- Job: closes and stiffens the front or rear edge of a welded steel platform on which a robot arm stands.
- Datum: the platform's underside, at mid-width.
- The platform is 660 mm wide. A strip along each side leaves 650 mm between their inner faces.
- The side strips end 45 mm below the datum, level with the castors' mounting face.
- Two 35 mm square tubes butt against the inner face, 150 mm either side of the middle, with their tops at the datum.
- At the rear, two 40 mm square tubes arrive from outside at the same spacing. Their ends reach from 5 mm above the datum to 35 mm below it, and must be closed. The platform's edge covers the part above.
- Load: up to 150 N·m from the arm.
- Dry workshop, knocks from feet and pallets.
- 600 a year, front and rear alike.

One strip has to serve both edges, so I keep it plain: 650 × 45 × 5 mm, cut by laser from mild steel S235, welded in and coated with the frame. It fills the space between the side strips and ends level with them.

The depth also closes the rear tubes. They reach 35 mm below the platform and the strip 45, which leaves 10 mm of plate under them for the weld.

Five millimetres is ample for strength. If one strip alone took the whole 150 N·m on edge, its section modulus of 5 × 45² / 6 = 1,690 mm³ would give 89 MPa, against a yield of 235. It also bears fillet welds from both faces. A folded lip on the platform would save a weld, but would round the edge of a plate that should stay flat.

The model, in build123d:

```python
"""Platform apron. Flush with the platform's front or rear edge; the rear one closes the two 40 mm tubes that arrive there.
The origin is at mid-width on the lower edge, 45 below the platform's underside; y runs up, and z inward from the outer face."""

from types import SimpleNamespace as Sizes
from build123d import *

ADD = Mode.ADD
DECK = Sizes(rear=-1220, front=-195, width=520, top=180, t=3, hem=127)
PLATFORM = Sizes(length=380, width=660, top=DECK.top, t=8, apron=5, stringer=35)


def outline(points, plane=Plane.XY):
    """A sketch through corners; a third number rounds that corner, or chamfers it if negative."""
    with BuildSketch(mode=Mode.PRIVATE) as sketch:
        with BuildLine():
            Polyline([p[:2] for p in points], close=True)
        make_face()
        for u, v, size in (p for p in points if len(p) == 3):
            corner = sketch.vertices().sort_by_distance((u, v, 0))[0]
            fillet(corner, size) if size > 0 else chamfer(corner, -size)
    return plane * sketch.face()


def slab(points, thickness, plane=Plane.XY, mode=ADD):
    extrude(outline(points, plane), thickness, dir=plane.z_dir, mode=mode)


def block(x0, x1, y0, y1, z0, z1, r=0, mode=ADD):
    slab([(x, y, r) if r else (x, y) for x, y in ((x0, y0), (x1, y0), (x1, y1), (x0, y1))], z1 - z0, Plane.XY.offset(z0), mode)


length = PLATFORM.width - 2 * PLATFORM.apron

with BuildPart() as part:
    block(-length / 2, length / 2, 0, PLATFORM.top - PLATFORM.t - DECK.hem, 0, PLATFORM.apron)

result = part.part
```
